This is the long middle of a sealed cartridge that dries bottled gas. It holds a bed of 1 to 2 mm beads. Positions are from its mid-length.

- A 304L cap closes each end, 30.5 mm outside, meeting the tube 105.5 mm from the middle. A ring on the cap, 28.0 mm across and 1 mm long, enters the tube.
- At one end a porous disc, 27.8 mm across and 2 mm thick, presses on the beads. Its inner face starts 95.5 mm from the middle and must be free to follow the bed 10 mm inwards. No bead may pass its rim.
- Room for at least 110 mL of beads between the caps.
- 17.2 bar inside, baked at up to 210 °C, helium-tight for life and never reopened.
- Mass under 250 g.
- 1,000 a year, with no money for dies.

Sealed for life at 210 °C means welding, so I match the caps with 304L. Seamless 1 1/4 x 0.083 in tube already has nearly the right bore, and sawing it beats boring solid bar. Skimmed to 30.5 mm, flush with the caps, it weighs about 220 g, not 320 g, and keeps a 1.5 mm wall.

A drawn bore is not true enough to centre a cap or guide the disc. Each end is therefore counterbored to 28.1 mm, 20 mm deep to cover the disc's travel. That gives the cap's ring 0.1 mm of play and the disc 0.3 mm, well under a 1 mm bead.  Both ends are the same, so the tube cannot be fitted the wrong way round.

The counterbore leaves 1.2 mm of wall, where 17.2 bar gives 1.72 x 28.1 / 2.4 = 20 MPa against 170 MPa yield cold and about 115 MPa at 210 °C. The ends are faced square and left sharp, for a butt weld without filler.

The model, in FreeCAD:

```python
"""Body tube."""

import FreeCAD as App
import Part
from FreeCAD import Vector

BODY_D = 30.5
BODY_L = 235
WALL = 1.5
END_BORE = 28.1  # cleans up the widest drawn bore; centres the cap and guides the porous disc
END_BORE_L = 20
CAP_L = 12  # each cap, from its outer shoulder to the blended weld seam
BORE_D = BODY_D - 2 * WALL
BORE_STEP = (END_BORE - BORE_D) / 2
TUBE_L = BODY_L - 2 * CAP_L
SEAM_AT = TUBE_L / 2
STEP_AT = SEAM_AT - END_BORE_L


def half_section(*points):
    """The face through (diameter, z) points, to be revolved about Z."""
    corners = [Vector(d / 2, 0, z) for d, z in points]
    return Part.Face(Part.makePolygon(corners + corners[:1]))


# Counterbore at each end
counterbore = [(END_BORE, SEAM_AT), (END_BORE, STEP_AT), (BORE_D, STEP_AT - BORE_STEP)]
section = half_section((BODY_D, -SEAM_AT), (BODY_D, SEAM_AT), *counterbore,
                       *[(d, -z) for d, z in reversed(counterbore)])
tube = section.revolve(Vector(0, 0, 0), Vector(0, 0, 1), 360)

result = tube
Part.show(result)
```
